A drone-borne scanner has its satellite antenna on a thin mast that folds outward for packing. This part joins the mast to the flat arm it pivots on.

From the pivot, with the mast upright:
- Pivot bolt: 4 mm, through the arm.
- Mast: 12 mm carbon tube, its axis 10.5 mm outboard and 7.5 mm off the arm's face.
- A fixed 4 mm stop pin stands out of the arm, 8.3 mm straight above the pivot. It must stop the part both upright and after 99° of outward fold.
- A 3 mm sprung pin in the arm locks the part upright, 11 mm below the pivot and 1 mm outboard.
- The antenna's 2.5 mm lead leaves the tube downward, through a rubber grommet that fits a 5 mm hole in this part.
- A 15 g shock from the side puts about 2 N m on the pivot.
- If the lock fails in flight, the mast falls into a propeller.
- 20,000 a year; outdoors.

Everything that stops or guides this part lies in one flat outline, so I draw that outline as an extrusion in 6063-T6 and saw it into 15 mm lengths. Only holes and a slot remain to be machined.

The outline's inner side runs 2 mm outboard of the pivot, where it touches the stop pin when the mast is upright. From there it goes round the pivot in a 6 mm eye and ends in a toe, which meets the same pin after 99°. One pin thus serves both ends.

The mast is bonded in a 12.1 mm socket, 20.5 mm deep, with a 5 mm hole below for the lead. A 4 mm slot in the back opens the socket's foot, so surplus adhesive can escape.

Bare aluminium corrodes outdoors where it touches wet carbon. The tube's cut end stands on the socket's floor and the slot lets rain in, so in a bare foot the bond could fail in time and drop the mast into a propeller. I therefore have the foot anodised 15 µm thick after machining, and the tube's cut end coated with adhesive when it is bonded. The anodising narrows the holes by some 15 µm, which the 0.1 mm of play round the mast and the lock's pin allows.

The lock's hole is 3.1 mm wide. At 11 mm from the pivot, 2 N m loads the pin with about 180 N, or some 26 MPa in shear.

The model, in FreeCAD:

```python
"""Mast foot. Its origin is on the pivot, Z along the mast."""
# Anodised 15 microns thick after machining; the mast's cut end is coated with adhesive when it is bonded

import FreeCAD as App
import Part
from FreeCAD import Vector
from math import cos, radians, sin, tan

M4_CLEAR = 4.2
ROOF_T = 4
MAST_ARM_X = -72.5
MAST_X = -84
MAST_BACK = -19
MAST_SLIT = 4
MAST_STOP_R, MAST_STOP_D, MAST_SHOULDER, MAST_FOLD, MAST_EYE, MAST_LEAD = 8.3, 4, 10.5, 99, 6, 5
MAST_LATCH = (-1, -11)
LATCH_PIN = 3
MAST_D = 12
MAST_OFFSET = 10.5
MAST_START = -10


def polar(r, angle):
    return r * cos(radians(angle)), r * sin(radians(angle))


def turned(profile):
    """(radius, z) revolved about Z."""
    points = [Vector(r, 0, z) for r, z in profile]
    face = Part.Face(Part.makePolygon(points + points[:1]))
    return face.revolve(Vector(0, 0, 0), Vector(0, 0, 1), 360)


MAST_CHEEK = MAST_ARM_X - ROOF_T - MAST_X


def mast_foot_section():
    """The stop pin runs round the eye, from the socket's side to the toe."""
    side, toe = -MAST_STOP_D / 2, polar(MAST_STOP_R, 90 - MAST_FOLD)[1] - MAST_STOP_D / 2
    points = [(0, MAST_EYE), (side, MAST_EYE), (side, MAST_SHOULDER), (MAST_BACK, MAST_SHOULDER),
              (MAST_BACK, MAST_START - MAST_EYE), (side, MAST_START - MAST_EYE), (MAST_SHOULDER, toe - 5), (MAST_SHOULDER, toe),
              (MAST_EYE, toe), (MAST_EYE, 0)]
    points = [Vector(-MAST_CHEEK, y, z) for y, z in points]
    eye = Part.Arc(points[-1], Vector(-MAST_CHEEK, *polar(MAST_EYE, 45)), points[0])
    return Part.Face(Part.Wire(Part.makePolygon(points).Edges + [eye.toShape()]))


def cross_hole(d, y, z):
    return Part.makeCylinder(d / 2, 2 * MAST_CHEEK, Vector(-MAST_CHEEK, y, z), Vector(1, 0, 0))


def mast_slit():
    r = MAST_SLIT / 2
    points = [Vector(x, MAST_BACK, z) for x, z in [(r, 0), (r, 2 * MAST_START), (-r, 2 * MAST_START), (-r, 0)]]
    end = Part.Arc(points[-1], Vector(0, MAST_BACK, r), points[0])
    face = Part.Face(Part.Wire(Part.makePolygon(points).Edges + [end.toShape()]))
    return face.extrude(Vector(0, MAST_SLIT, 0))


socket, bore = Vector(0, -MAST_OFFSET, 0), MAST_D / 2 + 0.05
foot = mast_foot_section().extrude(Vector(2 * MAST_CHEEK, 0, 0))
foot = foot.cut(turned([(0, MAST_SHOULDER), (bore, MAST_SHOULDER), (bore, MAST_START), (0, MAST_START - bore / tan(radians(59)))]).translated(socket))
foot = foot.cut(mast_slit())
foot = foot.cut(Part.makeCylinder(MAST_LEAD / 2, MAST_EYE, socket + Vector(0, 0, MAST_START - MAST_EYE)))
foot = foot.cut(cross_hole(M4_CLEAR, 0, 0))
foot = foot.cut(cross_hole(LATCH_PIN + 0.1, *MAST_LATCH))

result = foot.removeSplitter()
Part.show(result)
```
